This plate closes the motor end of a large joint. Datum: joint axis, and the housing's seat face as z = 0, lid side positive.

- Housing: 88 mm bore below the face, 106 mm above; M3 threads at radius 49, at 0, 120 and 240°.
- Rotor's rear bearing, 42 x 7 mm, at z 1 to 8, free to float.
- Brake pin, 4 mm, at radius 31, 180°. Its bush sits in a rubber ring 12 mm across and 6 high, entered from below, and may sway 1 mm. A dropping pin pushes sideways with 490 N. Its solenoid stands at z = 8 on two M2 screws, 19 mm apart.
- Read head at radius 24.5, 300°, z = 8; two M2, 17 mm apart.
- Drive board's underside at z = 18. Its power stage, 14 W, lies over 85 to 145°, radius 22 to 44, on a pad squeezed to 1.5 mm.
- Leads pass between 12 and 68°, outside radius 37.

600 a year.

Bearing seat and register must be concentric, so this is a turned part in 6061, which also carries the board's heat.

A 2 mm high register fits the 88 mm bore with 0.02 mm of play. The rim on the housing face is 3 mm thick, the middle 8 mm, enough for the full bearing width and the 6 mm rubber ring with a 2 mm floor above it. The pin's hole in that floor is 6 mm, which gives the 1 mm of sway.

The heat path is a pedestal up to z = 16.5. It is turned as a full ring, then milled away except for 60°. Through the pad, 14 W costs 14 × 0.0015 / (5 × 0.000726) = 6 K at 5 W/m K.

One round bite of 28 mm radius opens the way for the leads and leaves 4 mm of wall beside the bearing.

The part in FreeCAD (millimetres):

```python
"""Large rear plate. Z runs along the joint axis toward the lid, from the middle of the output's seam band: the housing's seat face lies at z = 106."""

import math
import FreeCAD as App
import Part
from FreeCAD import Vector

post_r, post_screw = 49, 3
shoulder = (67, 3)
bearing, bearing_z = (60, 90, 13), 13.5  # RB 6013
spline = (85, 10)
plate_rim, web = 3, (60, 7)
cup = (63, 24)  # the faces of a CSG-25 cup
ball, stator = (30, 42, 7), (88, 54, 20)
rear_bore, relief, pin_r, ring_r, bite = 106, 10, 31, 20, 28
GAP = 0.5
LEAD_IN = 0.5
PILOT = 0.02
PILOT_H = 2
REAR_PLATE, REAR_RIM, BOARD_POST = 8, 3, 15
STAR_DROP = 4.5
PIN_D = 4
PIN_BUSH = (5.5, 6)  # the pin's bush, the rubber ring round it, and the pin's room to give
CUSHION_D, CUSHION_SWAY = 12, 1
SOLENOID_EARS = 19
HEAD_EARS = 17  # read head
POST_ANGLES, BRAKE_ANGLE, HEAD_ANGLE, BITE_ANGLE = (0, 120, 240), 180, 300, 42
END_TURNS = 3
pedestal_inner, pedestal_start, pedestal_end = 22, 85, 145
THERMAL_PAD_SQUEEZED = 1.5

# the stack of a module, from the output back
shoulder_z = bearing_z + bearing[2]
cup_z = shoulder_z + shoulder[1]
spline_z = cup_z + cup[1]
front_z = spline_z + spline[1]
web_z = front_z + plate_rim
stator_z = web_z + web[1] + END_TURNS + 1
spring_z = stator_z + stator[2]
star_z = spring_z + END_TURNS + 1
rear_z = star_z + STAR_DROP
deck_z = rear_z + REAR_PLATE
board_z = rear_z + REAR_RIM + BOARD_POST
deck_r, plate_top = post_r - relief / 2, board_z - THERMAL_PAD_SQUEEZED

PITCH = {2: 0.4}
CLEAR = {3: 3.4}
ORIGIN, UP, DOWN = Vector(0, 0, 0), Vector(0, 0, 1), Vector(0, 0, -1)


def polar(r, angle):
    return r * math.cos(math.radians(angle)), r * math.sin(math.radians(angle))


def drill(at, d, depth, direction=DOWN):
    return Part.makeCylinder(d / 2, depth, at, direction)


def tapped(at, d, thread, depth):
    return [drill(at, d - PITCH[d], depth), drill(at, d, thread)]


def outline(points):
    """A face in the XZ plane with a closed outline of (r, z) or (r, z, c): c is a chamfer."""
    nodes = []
    for k, (r, z, *c) in enumerate(points):
        here = Vector(r, 0, z)
        if not c:
            nodes.append(here)
            continue
        for n in (k - 1, (k + 1) % len(points)):
            toward = Vector(points[n][0], 0, points[n][1]) - here
            toward.normalize()
            nodes.append(here + toward * c[0])
    return Part.Face(Part.makePolygon(nodes + nodes[:1]))


def rear_plate_profile():
    """Its spigot centres it in the stator's seat; the rotor's rear bearing floats in it. The pedestal is turned as a full ring"""
    rim, spigot, seat, deck, low = (rear_bore - GAP) / 2, (stator[0] - PILOT) / 2, ball[1] / 2, deck_r, rear_z - PILOT_H
    outside = [(spigot, low, 0.3), (spigot, rear_z), (rim, rear_z, 0.3), (rim, rear_z + REAR_RIM, 0.3),
               (deck, rear_z + REAR_RIM), (deck, plate_top, 0.3)]
    inside = [(spigot - 2, low), (spigot - 2, rear_z), (seat, rear_z, LEAD_IN), (seat, deck_z),
              (pedestal_inner, deck_z), (pedestal_inner, plate_top, 0.3)]
    return outside + inside[::-1]


def sector(r0, r1, z0, z1, start, end):
    """A part of a ring, from one angle to the other."""
    ring = outline([(r0, z0), (r1, z0), (r1, z1), (r0, z1)]).revolve(ORIGIN, UP, (end - start) % 360)
    return ring.rotated(ORIGIN, UP, start)


def brake_place(y=0, z=deck_z):
    return App.Rotation(UP, BRAKE_ANGLE).multVec(Vector(pin_r, y, z))


def head_place(y=0, z=deck_z):
    return App.Rotation(UP, HEAD_ANGLE).multVec(Vector(ring_r + 4.5, y, z))


def ear_places():
    return [place(side * ears / 2) for place, ears in ((brake_place, SOLENOID_EARS), (head_place, HEAD_EARS)) for side in (-1, 1)]


def rear_plate_holes():
    holes = [drill(Vector(*polar(post_r, a), rear_z + REAR_RIM), CLEAR[post_screw], REAR_RIM + 0.5) for a in POST_ANGLES]
    for p in ear_places():
        holes += tapped(p, 2, 5, REAR_PLATE + 0.5)
    holes.append(drill(brake_place(), PIN_D + 2 * CUSHION_SWAY, REAR_PLATE + 1))
    return holes


def cushion_seat():
    return drill(brake_place(z=rear_z), CUSHION_D, PIN_BUSH[1], UP)


part = outline(rear_plate_profile()).revolve(ORIGIN, UP, 360)
part = part.cut(sector(pedestal_inner - GAP, deck_r + GAP, deck_z, board_z, pedestal_end, pedestal_start))
# the way up for harness and motor leads
part = part.cut(Part.makeCylinder(bite, REAR_PLATE + PILOT_H, Vector(*polar(rear_bore / 2, BITE_ANGLE), deck_z), DOWN))
for hole in [*rear_plate_holes(), cushion_seat()]:
    part = part.cut(hole)

result = part.removeSplitter()
Part.show(result)
```
